This part carries a ball bearing on a machine frame, 20,000 a year. From the bearing's centre, 90 mm above the frame: its outside is a 62 mm sphere, 19 mm wide; its inner ring is 40.2 mm across, reaches 22.2 mm forward and 15.9 mm back, and has ends rounded 1.5 mm. The bearing must swivel 2.5 degrees each way and come out for replacement. It takes grease through a 1.5 mm hole 5 mm forward of centre, from an M6 nipple with a 5.5 mm thread. A 1.5 mm pin, 4.1 mm behind centre, stands 1.7 mm out of the sphere and must find a stop against rotation. Two M14 bolts with 28 mm washers sit 121 mm apart, up to 2 mm out along that line and 1 mm across. Loads are 10 kN down and 2 kN along the shaft. Keep within 185 x 60 x 144 mm and 1.65 kg, for dusty, wet places.

The shape is tall and ribbed with few exact faces, so I cast it in iron in green sand, parted through the bearing's centre, then machine the fits and paint the rest.

Thrust bends the pedestal. Two side ribs, 28 mm deep and flaring to 50 mm at the feet, with a 9 mm web, keep it to 2,000 x 54 / 2,440 = 44 MPa.

The seat is a 62 mm sphere with a 59.6 mm mouth, so it holds the bearing on both sides. Two slots at the back, 22 mm wide and 67 mm across both, let the bearing in edgewise. The inner ring's rounded corners reach 29.3 mm from centre and pass the mouth's 29.8 mm radius. The pin later stops against a slot wall.

A 4 mm groove in the seat keeps the grease hole fed when tilted. Bolt slots of 17 x 21 mm absorb the frame's errors. Their pads are milled flat, since draft slopes them.

The part in build123d (millimetres):

```python
"""Housing. The origin lies on the frame, 90 below the bearing's centre; y points up, and z along the shaft to the front."""

import math
from functools import cache
from build123d import *

CENTRE_H = 90
CROWN_R = 40
BASE_L, BASE_W = 165, 50
BOSS_W = 28
FLARE_H = 44  # the ribs widen from here down to the feet
TOE_H, HEEL_H, FOOT_H = 13, 15.5, 18
PAD_W, PAD_END, PAD_SLOPE = 28, 76, 20
PAD_STOCK, PAD_FROM, PAD_ROOT_R = 2, 41.5, 1.524  # the drafted pads are milled flat for the washers
LAND_X, LAND_W = 69, 10.5  # dowel lands
BOLT_PITCH, SLOT_L, SLOT_W = 121, 21, 17  # for M14 bolts, as on the UCP 206 frame
GAP_W, BRIDGE_UNDER, BRIDGE_TOP = 53, 4.5, 15
POCKET_W, POCKET_ARCH_R, POCKET_LOBE_R, POCKET_CORNER_R = 64, 39.5, 7.5, 5.5
WEB = 9
RECESS_D, SEAT_W = 65.5, 19
MOUTH_D = 59.6  # passes the inner ring edgewise
LOADING_L, LOADING_W = 67, 22  # loading slots at the back
HOLLOW_W, HOLLOW_DEEP = 38, 5.5  # in each sole
HOLLOW_X, HOLLOW_L, HOLLOW_RIB = 56, 20, 24  # solid iron stays under the foot's root, the washer and the dowel land
DRAFT = 2
EDGE_R, FILLET_R, CORNER_R, ROOT_R = 1.5, 3, 4, 5
SOLE_STOCK, CAST_BORE_D = 2.5, 55.5  # as cast
GREASE_Z = 5  # plane of the seat's groove and the outer ring's hole
GROOVE_W, GROOVE_D = 4, 63.5  # meets the ring's hole at full tilt
NIPPLE_Z = 4.5
SPOT_D, SPOT_H = 8.5, 128.8  # spot face under the nipple; it cleans up on a crown cast 0.8 low
SPHERE_D = 62
GREASE_NIPPLE_D = 6  # thread, major diameter
GREASE_NIPPLE_BODY = 3  # height of the hexagon
LEAN = math.tan(math.radians(DRAFT))
PAD_H = FOOT_H + PAD_STOCK  # as cast, at the parting
ON_FLOOR = (Align.CENTER, Align.CENTER, Align.MIN)


def at_height(sketch, y):
    return [v for v in sketch.vertices() if abs(v.Y - y) < 1e-3]


def walls(part):
    return part.faces().sort_by(Axis.Z)[1:-1]


def cast_pocket(outline, floor, radius):
    """The room that a pocket takes, from its floor out past the front."""
    with BuildPart() as pocket:
        extrude(Pos(0, 0, floor) * outline, BASE_W / 2)
        draft(walls(pocket), Plane.XY.offset(floor), -DRAFT)
        fillet(pocket.edges().group_by(Axis.Z)[0], radius)
    return pocket.part


def web_pocket():
    with BuildSketch() as outline:
        with Locations((0, (BRIDGE_TOP + CENTRE_H) / 2)):
            Rectangle(POCKET_W, CENTRE_H - BRIDGE_TOP)
        with Locations((0, CENTRE_H)):
            Circle(POCKET_ARCH_R, mode=Mode.SUBTRACT)
        fillet(outline.vertices().group_by(Axis.Y)[-1], POCKET_LOBE_R)
        fillet(at_height(outline, BRIDGE_TOP), POCKET_CORNER_R)
    return cast_pocket(outline.sketch, WEB / 2, CORNER_R)


def recess():
    with BuildSketch() as outline:
        with Locations((0, CENTRE_H)):
            Circle(RECESS_D / 2)
    return cast_pocket(outline.sketch, SEAT_W / 2, EDGE_R)


def loading_slots():
    with BuildSketch() as outline:
        with Locations((0, CENTRE_H)):
            RectangleRounded(LOADING_L, LOADING_W, FILLET_R)
    return cast_pocket(outline.sketch, 0, FILLET_R - 1)


def foot_gap():
    """The room between the feet, under and in front of the bridge."""
    edge = (BRIDGE_UNDER + BOSS_W / 2 * LEAN, BOSS_W / 2)
    with BuildPart() as gap:
        with BuildSketch(Plane.YZ) as section:
            Polygon((-PAD_H, 0), (BRIDGE_UNDER, 0), edge, (2 * PAD_H, BOSS_W / 2), (2 * PAD_H, BASE_W), (-PAD_H, BASE_W), align=None)
            fillet(section.vertices().sort_by_distance(edge)[0], EDGE_R)
        extrude(amount=GAP_W / 2, both=True)
        draft(gap.faces().filter_by(Axis.X), Plane.XY, -DRAFT)
        fillet([e for e in gap.edges() if abs(e.center().X) > 1 and 0 < e.center().Y < 1.5 * PAD_H and e.center().Z < BOSS_W], FILLET_R - 1)
    return gap.part


def bolt_pad():
    """The front half of the right foot's pad, blended into the pedestal and the foot's sloping top."""
    fall = (HEEL_H - TOE_H) / (BASE_L / 2 - CROWN_R)
    foot = Plane((CROWN_R, HEEL_H, 0), x_dir=(1, -fall, 0), z_dir=(fall, 1, LEAN * math.hypot(1, fall)))
    top = Plane((BOLT_PITCH / 2, PAD_H, 0), x_dir=(1, 0, 0), z_dir=(0, 1, LEAN))
    with BuildPart() as pad:
        with BuildSketch(top.offset(ROOT_R)):
            with Locations((PAD_END - BOLT_PITCH / 2, 0)):
                SlotOverall(PAD_END - GAP_W / 4, PAD_W, align=(Align.MAX, Align.CENTER))
        extrude(amount=TOE_H - PAD_H - ROOT_R - 1)
        draft([f for f in pad.faces() if abs(f.normal_at().Y) < 0.5], top, PAD_SLOPE)
        with BuildSketch():
            with Locations((CROWN_R - 0.1, PAD_H)):
                RectangleRounded(BASE_W, PAD_H, FILLET_R, align=Align.MIN)
        extrude(amount=BASE_W, dir=(-LEAN, -LEAN, 1), both=True, mode=Mode.SUBTRACT)
        with Locations(foot):
            Box(BASE_L, BASE_W, FILLET_R, align=(Align.CENTER, Align.CENTER, Align.MAX))
        split(bisect_by=Plane.YZ.offset(CROWN_R - FILLET_R))
        fillet([e for e in pad.edges() if e.geom_type in (GeomType.CIRCLE, GeomType.ELLIPSE) and e.center().Y > TOE_H - 1 and e.center().X > BOLT_PITCH / 2], EDGE_R)
        Box(BASE_L - 3 * EDGE_R, 4 * PAD_H, PAD_W / 2 + CORNER_R, align=ON_FLOOR, mode=Mode.INTERSECT)
    return pad.part


@cache
def make_casting():
    """The housing as it leaves the sand, but for the cored hollows."""
    with BuildPart() as half:
        with BuildSketch() as outline:  # feet, pedestal, crown and one dowel land
            right = [(BASE_L / 2, -SOLE_STOCK), (BASE_L / 2, TOE_H), (CROWN_R, HEEL_H), (CROWN_R, CENTRE_H)]
            Polygon(*right, *[(-x, y) for x, y in reversed(right)], align=None)
            with Locations((0, CENTRE_H)):
                Circle(CROWN_R)
            fillet(at_height(outline, HEEL_H), ROOT_R)
            with Locations((LAND_X, PAD_H)):
                Trapezoid(LAND_W + PAD_H * math.tan(math.radians(PAD_SLOPE)), PAD_H / 2, 90 - PAD_SLOPE, align=(Align.CENTER, Align.MAX))
            fillet([v for v in outline.vertices() if abs(v.X - LAND_X) < LAND_W and v.Y < PAD_H - 1], EDGE_R)
            fillet(at_height(outline, PAD_H), EDGE_R + 1)
        extrude(amount=BASE_W / 2 + 1)
        draft(walls(half), Plane.XY, DRAFT)
        with BuildSketch(Plane.YZ) as side:  # the ribs flare out to the feet
            with BuildLine():
                rim = Polyline((HEEL_H, BASE_W / 2), (-PAD_H, BASE_W / 2), (-PAD_H, 0), (2 * CENTRE_H, 0), (2 * CENTRE_H, BOSS_W / 2), (FLARE_H, BOSS_W / 2))
                TangentArc(rim @ 1, rim @ 0, tangent=(-1, 0))
            make_face()
            fillet(side.vertices().sort_by_distance((HEEL_H, BASE_W / 2))[0], CORNER_R)
        ribs = extrude(amount=BASE_L, both=True, mode=Mode.PRIVATE)
        with Locations((LAND_X, 0)):  # the land runs on to the foot's edge
            land = Box(2 * LAND_W, 2 * PAD_H + 1, BASE_W / 2, align=ON_FLOOR, mode=Mode.PRIVATE)
        add(ribs + land, mode=Mode.INTERSECT)
        add([web_pocket(), foot_gap(), recess()], mode=Mode.SUBTRACT)
        fronts = half.edges().filter_by_position(Axis.Z, BASE_W / 2 - 0.01, BASE_W / 2 + 0.01)
        fillet([e for e in fronts if abs(e.tangent_at(0.5).Y) > 0.99 and e.center().Y < TOE_H / 2], CORNER_R)  # corners of the feet
        for y in (CENTRE_H + CROWN_R, CENTRE_H - POCKET_ARCH_R, CENTRE_H + RECESS_D / 2):  # rims of outline, pocket and recess
            fillet(half.edges().sort_by_distance((0, y, BOSS_W / 2))[0], EDGE_R)
        add([bolt_pad(), mirror(bolt_pad(), Plane.YZ, mode=Mode.PRIVATE)])
        with Locations((0, CENTRE_H)):
            Cone(CAST_BORE_D / 2, CAST_BORE_D / 2 + BOSS_W * LEAN, BOSS_W, align=ON_FLOOR, mode=Mode.SUBTRACT)
    with BuildPart() as casting:
        add([half.part, Rot(0, 180, 0) * half.part])  # the back is the front turned round, so the lands lie crosswise
        add(Rot(0, 180, 0) * loading_slots(), mode=Mode.SUBTRACT)
    return casting.part


def sole_hollow():
    """Under the right foot, on both sides of the rib that the bolt clamps."""
    with BuildPart() as hollow:
        with BuildSketch(Plane.XZ.offset(-HOLLOW_DEEP)):
            with Locations((HOLLOW_X, (HOLLOW_W + HOLLOW_RIB) / 4)):
                SlotOverall(HOLLOW_L, (HOLLOW_W - HOLLOW_RIB) / 2)
        extrude(amount=HOLLOW_DEEP + SOLE_STOCK)
        draft(hollow.faces().sort_by(Axis.Y)[1:-1], Plane.XZ.offset(-HOLLOW_DEEP), -DRAFT)
        fillet(hollow.edges().group_by(Axis.Y)[-1], FILLET_R)
        mirror(about=Plane.XY)
    return hollow.part


with BuildPart() as housing:
    add(make_casting())
    add([sole_hollow(), Rot(0, 180, 0) * sole_hollow()], mode=Mode.SUBTRACT)
    split(bisect_by=Plane.XZ, keep=Keep.BOTTOM)
    with BuildSketch():  # washer seats
        with GridLocations(2 * PAD_FROM + BASE_W, 0, 2, 1), Locations((0, FOOT_H)):
            RectangleRounded(BASE_W, FOOT_H, PAD_ROOT_R, align=(Align.CENTER, Align.MIN))
    extrude(amount=BASE_W, both=True, mode=Mode.SUBTRACT)
    with BuildSketch(Plane.XZ):
        with GridLocations(BOLT_PITCH, 0, 2, 1):
            SlotOverall(SLOT_L, SLOT_W)
    extrude(amount=-2 * PAD_H, mode=Mode.SUBTRACT)
    with Locations((0, CENTRE_H)):
        Sphere(SPHERE_D / 2, rotation=(0, 0, -90), mode=Mode.SUBTRACT)  # seat of the UC206 insert
        Cylinder(MOUTH_D / 2, BOSS_W, mode=Mode.SUBTRACT)
    with Locations((0, CENTRE_H, GREASE_Z)):
        Cylinder(GROOVE_D / 2, GROOVE_W, mode=Mode.SUBTRACT)
    with Locations(Plane((0, SPOT_H, NIPPLE_Z), z_dir=(0, 1, 0))):
        Cylinder(SPOT_D / 2, GREASE_NIPPLE_BODY, align=ON_FLOOR, mode=Mode.SUBTRACT)
        Hole(GREASE_NIPPLE_D / 2, CROWN_R / 2)  # M6 x 1, through into the groove

result = housing.part
```
